- Holds a small servo down on the floor of a classroom robot; a wheel hangs on the servo's output.
- Datum: rear face of the case (x = 0), its middle (y = 0), its underside (z = 0). The case is 23.5 deep in x, 23.2 long in y and 12 high, and sits in a pocket 1.25 deep.
- Ears: x = 19 to 20.8, 32 mm long in y, full height.
- The output leaves the front at z = 6, 5.5 mm to one side of the middle. Its 17 mm horn begins at x = 27.5.
- The lead leaves one end of the case at x = 7, z = 6.
- One design must serve all four corners, so output and lead may lie toward either end.
- Two floor bosses at x = 14.5, y = ±20.5, tops at z = 5, 8 mm wide there with 10° of draft, threaded M3.
- Other leads cross above z = 17.
- The wheel pushes up with 6 N at x = 51.
- 1,000 a year, indoors.

The wheel tries to tip the servo about its rear edge: 6 N × 51 mm, held by screws 14.5 mm from that edge, is 21 N, or about 11 N a screw. That is light work for a printed saddle, and 1,000 a year doesn't call for a mould. PETG gives a little under a clamped screw where a brittler plastic might crack. It prints with its roof on the bed and support under the feet.

Roof and walls are 3 mm thick, with 0.15 mm of play at the case. The ears slide into slots through both walls, which fix the servo along its axle. The feet cup the conical bosses, so the bracket finds its place. They stop 0.4 mm short of the boss tops, so the screws press the roof on the case.

Two gussets brace each wall beside the screw. The front is open below the roof for the output, and the roof ends 0.5 mm before the horn. Lead slots in both walls make the bracket symmetrical.

CAD program (CadQuery, mm):

```python
"""Bracket. A saddle over the servo; the ears slide into its slots.

Here x = 0 lies 2.5 mm behind the case's rear face, y = 0 is the case's middle, and z = 0 lies 24 mm below its underside.
"""

import math
import cadquery as cq

WHEEL_R = 30
SCREW_HOLE, HEAD_ROOM = 3.4, 6.4
BOSS_D = 8
SERVO_X = 21.5
SERVO_L = 23.2
SERVO_W = 12
SERVO_FRONT = 4.5
SERVO_EARS = 32
SERVO_EAR_T = 1.8
SERVO_LEAD_X = 9.5  # where the lead leaves the case
BRACKET_X, BRACKET_WALL, BRACKET_PLAY, BRACKET_EYE_D = (5.5, 29.5), 3, 0.15, 9
FOOT_X, FOOT_Y, FOOT_D, FOOT_T, FOOT_CUP = 17, 20.5, 12, 2.4, 3
CONE_TOP, CONE_D, CONE_DRAFT = 29, BOSS_D, 10
BRACKET_DRAW = 0.4  # the feet stand so far off their bosses, so that the screws clamp the servo on its bed
FOOT_Z = CONE_TOP + BRACKET_DRAW


def tan(angle):
    return math.tan(math.radians(angle))


def trapezoid(plane, origin, width, height, angle):
    """A trapezoid that stands with the middle of its base on the origin."""
    base, top = width / 2, width / 2 - height / tan(angle)
    return cq.Workplane(plane, origin=origin).polyline([(-base, 0), (base, 0), (top, height), (-top, height)]).close()


def hanging_box(x, z, length, width, height):
    """A box with the middle of its top at (x, 0, z)."""
    return cq.Workplane("XY", origin=(x, 0, z)).rect(length, width).extrude(-height)


(x0, x1), inner = BRACKET_X, SERVO_L / 2 + BRACKET_PLAY
roof, low = WHEEL_R + SERVO_W / 2, FOOT_Z - FOOT_CUP
ear_x = SERVO_X + SERVO_EAR_T / 2

bracket = (
    cq.Workplane("XY", origin=(x0, 0, low))
    .box(x1 - x0, 2 * (inner + BRACKET_WALL), roof + BRACKET_WALL - low, centered=(False, True, False))
    .edges("|X and >Z")
    .fillet(BRACKET_WALL)
)
feet = (
    cq.Workplane("XY", origin=(FOOT_X, 0, low))
    .slot2D(2 * FOOT_Y + FOOT_D, FOOT_D, 90)
    .extrude(FOOT_CUP + FOOT_T)
)
bracket = bracket.union(feet)
for x in (FOOT_X - HEAD_ROOM / 2 - 2, FOOT_X + HEAD_ROOM / 2 - 1.6):  # gussets
    bracket = bracket.union(
        trapezoid("YZ", (x, 0, FOOT_Z + FOOT_T), 2 * (FOOT_Y - 1.5), roof - FOOT_Z - FOOT_T, 42).extrude(2)
    )

bracket = (
    bracket.cut(hanging_box(FOOT_X, roof, 2 * x1, 2 * inner, SERVO_W + 2))
    # lead-in
    .cut(trapezoid("YZ", (0, 0, low), 2 * inner + 1.2, 1, 45).extrude(x1))
    .cut(hanging_box(ear_x, roof, SERVO_EAR_T + 2 * BRACKET_PLAY, SERVO_EARS + 1, SERVO_W + 2))
    # lead-in for the ears
    .cut(
        trapezoid("XZ", (ear_x, 0, low), SERVO_EAR_T + 2 * BRACKET_PLAY + 1.2, 1, 45)
        .extrude((SERVO_EARS + 1) / 2, both=True)
    )
    # room for collar and horn
    .cut(hanging_box(SERVO_X + SERVO_FRONT + x1 / 2, roof, x1, SERVO_EARS, SERVO_W + 2))
    # way for the lead
    .cut(hanging_box(SERVO_LEAD_X, WHEEL_R + 3, 2.4, 2 * FOOT_Y, SERVO_W))
    # eye in the roof
    .cut(
        cq.Workplane("XY", origin=(FOOT_X + 1, 0, low))
        .circle(BRACKET_EYE_D / 2)
        .extrude(roof + BRACKET_WALL - low + 1)
    )
)

# cup for the boss, screw hole and room for the head
cup_r = CONE_D / 2 + BRACKET_PLAY
for y in (-FOOT_Y, FOOT_Y):
    seat = (
        cq.Workplane("XZ", origin=(FOOT_X, y, FOOT_Z))
        .polyline([
            (0, -FOOT_CUP),
            (cup_r + FOOT_CUP * tan(CONE_DRAFT), -FOOT_CUP),
            (cup_r, 0),
            (SCREW_HOLE / 2, 0),
            (SCREW_HOLE / 2, FOOT_T),
            (HEAD_ROOM / 2, FOOT_T),
            (HEAD_ROOM / 2, FOOT_T + SERVO_W),
            (0, FOOT_T + SERVO_W),
        ])
        .close()
        .revolve(360, (0, 0), (0, 1))
    )
    bracket = bracket.cut(seat)

result = bracket
```
